Two battery packs lie side by side on the floor of a mobile robot's sealed hull. Something must stop them sliding sideways. Datum: the hull floor's upper face and the middle of the battery bay.

- Packs: 225 long, 154 wide, 71 high, 4.8 kg each, centred 78.5 mm either side of the middle. They rest on a 5 mm foam pad, with their undersides 7 mm above the floor.
- A 2.5 mm rubber liner, 20 mm high and centred 26 mm above the floor, goes between each pack's outer side and this part. Leave 0.5 mm of play.
- Lead outlets on the packs' outer sides start 52 mm above the floor.
- A steel strap over each pack, screwed to the ribs, holds it down on the pad.
- Room: 231 mm lengthwise between two ribs, 360 mm across between the hull walls.
- If the robot rolls on its side, both packs lean on one side of this part: 94 N.
- The floor is 4 mm stainless 304 and must not be pierced.

We need 300 a year.

A shallow channel does this job with one piece: a base under the foam pad and an upturned flange at each side. I cut it from 2 mm stainless 304 and bend it twice. The same grade as the floor lets me weld it down without a hole.

The packs' outer sides are at 78.5 + 77 = 155.5 mm. Adding 2.5 mm of liner and 0.5 mm of play puts the flanges' inner faces at 158.5 mm. The 2 mm base and 5 mm foam bring the packs to their 7 mm height.

The flanges are 36 mm high, which backs the whole liner and stays 16 mm below the lead outlets. The packs' centres are 42.5 mm above the floor, higher than the flanges, so on a rolled robot the straps must keep the packs from tipping over the edge. With 94 N at the liner's upper edge, 34 mm above the base, a flange 200 mm long sees 94 × 34/133 = 24 MPa, which 304 bears easily. The 200 mm length also leaves about 15 mm to the rib at each end, enough to reach the seams.

The model, in FreeCAD:

```python
"""Battery cradle."""

import FreeCAD as App
import Part
from FreeCAD import Vector

PACK, PACK_Y, PACK_GAP = (225, 154, 71), 78.5, 3
THIN = 2
THIN_R = 2
CRADLE_L = 200
CRADLE_H = 36
CRADLE_Y = PACK_Y + PACK[1] / 2 + PACK_GAP + THIN
CRADLE_PATH = [(-CRADLE_Y, CRADLE_H), (-CRADLE_Y, 0), (CRADLE_Y, 0), (CRADLE_Y, CRADLE_H)]


def bend_edges(shape, z):
    """Edges along the length of the cradle at height z."""
    return [e for e in shape.Edges
            if abs(e.Length - CRADLE_L) < 1e-4 and abs(e.CenterOfMass.z - z) < 1e-4]


inside = CRADLE_Y - THIN
other = [(inside, CRADLE_H), (inside, THIN), (-inside, THIN), (-inside, CRADLE_H)]
points = [Vector(-CRADLE_L / 2, y, z) for y, z in CRADLE_PATH + other]
section = Part.Face(Part.makePolygon(points + points[:1]))

part = section.extrude(Vector(CRADLE_L, 0, 0))
part = part.makeFillet(THIN_R, bend_edges(part, THIN))
part = part.makeFillet(THIN_R + THIN, bend_edges(part, 0))

result = part
Part.show(result)
```
